Each device has two feeders, and in each a rocking shaft carries a driven wheel and a feed lever. One part should serve both. Distances run from the same end of the shaft.

| | Feeder 1 | Feeder 2 |
|---|---|---|
| Two 686 bearings (6 mm bore, 5 wide) | 2–7 and 7–12 | 12.5–17.5 and 19.6–24.6 |
| Wheel, with an M3 set screw in its middle | 15.7–20.7 | 28.3–33.3 |
| The wheel's hub, 8 mm across, up to the nearer bearing | 12–15.7 | 24.6–28.3 |
| Lever, clamped on 6 mm | 23–33 | 2.5–12.5 |

- In feeder 1 the shaft must be kept from sliding toward the wheel, at the outer face of the first bearing (2 mm). In feeder 2 wheel and lever already trap the bearings.
- Torque between wheel and lever: up to 0.33 N m, reversing up to 600 times a minute.
- The bearings' inner rings must push on by hand.
- 1,200 a year.

The two feeders stack their parts in opposite order, but the same 6 mm bore runs through all of them. A plain C45 shaft, 6 mm across and 37.5 mm long, therefore fits both, and everything slides on from an end. It is turned, with 0.3 mm lead-ins, and then ground to 5.984–5.992 mm, as turning alone doesn't surely hold a band of 0.008 mm. The bearings' bores measure 5.992 to 6.000 mm, so a shaft of 6.000 mm could be 0.008 mm too large to push on by hand; this one has 0 to 0.016 mm of play in them. The model has the middle of the band, 5.988 mm.

A groove 4 mm across, from 1.25 to 2 mm, takes a retaining clip that bears on feeder 1's outer bearing. In feeder 2 it stays empty. In neither feeder does it lie between wheel and lever, so it carries no torque.

Two flats, 0.5 mm deep and 3.6 mm long, sit at 18.2 and 30.8 mm, under the wheel's set screw in one feeder or the other. They keep the wheel from slipping, and the screw's burr stays below the bearing diameter. The unused flat costs a little contact under a clamp or bearing.

Torsion is low: 16 × 330 / (π × 6³) = 8 MPa in the full section. In feeder 2 the unused flat lies between wheel and lever; taken there as a round of 5.5 mm, the shaft sees 16 × 330 / (π × 5.5³) = 10 MPa. The diameter follows from the bearings.

The model, in CadQuery:

```python
"""Lever shaft."""

import cadquery as cq

LEAD_IN = 0.3
FLAT = 0.5  # depth of the flats under set screws
SHAFT_D = 5.988  # ground to 5.984-5.992, so that the 686 bearings push on by hand
DISC_T = 5
LEVER_SHAFT_L = 37.5
FEEDERS = {
    1: dict(disc=(18.7, -1), shaft_end=(-2, 1)),
    2: dict(disc=(0.2, 1), shaft_end=(33.5, -1)),
}


def lever_shaft_flats():
    """The middle of each feeder's wheel, from the shaft's grooved end."""
    return [abs(f["disc"][0] + f["disc"][1] * DISC_T / 2 - f["shaft_end"][0]) for f in FEEDERS.values()]


r, length = SHAFT_D / 2, LEVER_SHAFT_L
shaft = (
    cq.Workplane("XZ")
    .polyline([(0, 0), (r - LEAD_IN, 0), (r, LEAD_IN), (r, 1.25), (2, 1.25), (2, 2), (r, 2), (r, length - LEAD_IN), (r - LEAD_IN, length), (0, length)])
    .close()
    .revolve(360, (0, 0, 0), (0, 1, 0))
)
for z in lever_shaft_flats():
    shaft = shaft.cut(
        cq.Workplane("XY")
        .box(5 + FLAT - r, 10, 2 * 1.8, centered=(False, True, True))
        .translate((-5, 0, z))
    )

result = shaft
```
